The rod body wanted here links a fixed post to the swinging head of a heat press and keeps the head square. It joins two ball-type rod ends whose centres are 378 mm apart. Each has a 3/8-24 male shank that reaches 49 mm from the ball's centre, and a locknut 5.8 mm thick. Both eyes lie flat. The load is 150 N, push or pull. Length must be adjustable at assembly: the rod acts on the head at a lever of 99 mm, and the head must come within 0.5° of square. With the head at its lowest, a sheet-metal tray passes 7.5 mm above the rod's axis, between 92 and 132 mm from the head's ball. 300 a year, used indoors.

At 150 N strength hardly matters, so the choice falls on what taps cleanly: free-cutting steel 11SMnPb30, sawn from 12.7 mm round bar and blackened. That diameter leaves 1.6 mm of wall round the 3/8 in thread and 1.2 mm of air under the tray. A 16 mm bar would touch.

The body is 314 mm long, which puts each ball 32 mm beyond its end and leaves room for the locknut. Seventeen millimetres of shank are then engaged, and the threads are 24 mm deep, so the ends can also be screwed further in.

Both threads are right-handed. One end is turned by half turns, which keeps its eye flat. Each step is 0.53 mm, or 0.31° at the head, so the nearest step leaves about 0.15°.

CAD program (FreeCAD, mm):

```python
"""Tie rod."""

import FreeCAD as App
import Part
from FreeCAD import Vector

REACH = 378
TIE_D = 12.7
TIE_THREAD = 9.525
TIE_PITCH = 25.4 / 24
TIE_END = 32


def drill(d, depth):
    """A blind hole with the drill's point, down from the origin."""
    down = Vector(0, 0, -1)
    hole = Part.makeCylinder(d / 2, depth, Vector(0, 0, 0), down)
    point = Part.makeCone(d / 2, 0, 0.3 * d, Vector(0, 0, -depth), down)
    return hole.fuse(point)


def tapped(d, pitch, depth):
    """A blind thread; the drill runs three pitches deeper."""
    thread = Part.makeCylinder(d / 2, depth, Vector(0, 0, -depth))
    return drill(d - pitch, depth + 3 * pitch).fuse(thread)


TIE_L = REACH - 2 * TIE_END

bore = tapped(TIE_THREAD, TIE_PITCH, 24).translated(Vector(0, 0, TIE_L / 2))

upper = Part.makeCylinder(TIE_D / 2, TIE_L / 2)
lower = Part.makeCylinder(TIE_D / 2, TIE_L / 2, Vector(0, 0, -TIE_L / 2))

result = (
    upper.fuse(lower)
    .cut(bore)
    .cut(bore.rotated(Vector(0, 0, 0), Vector(1, 0, 0), 180))
)
Part.show(result)
```
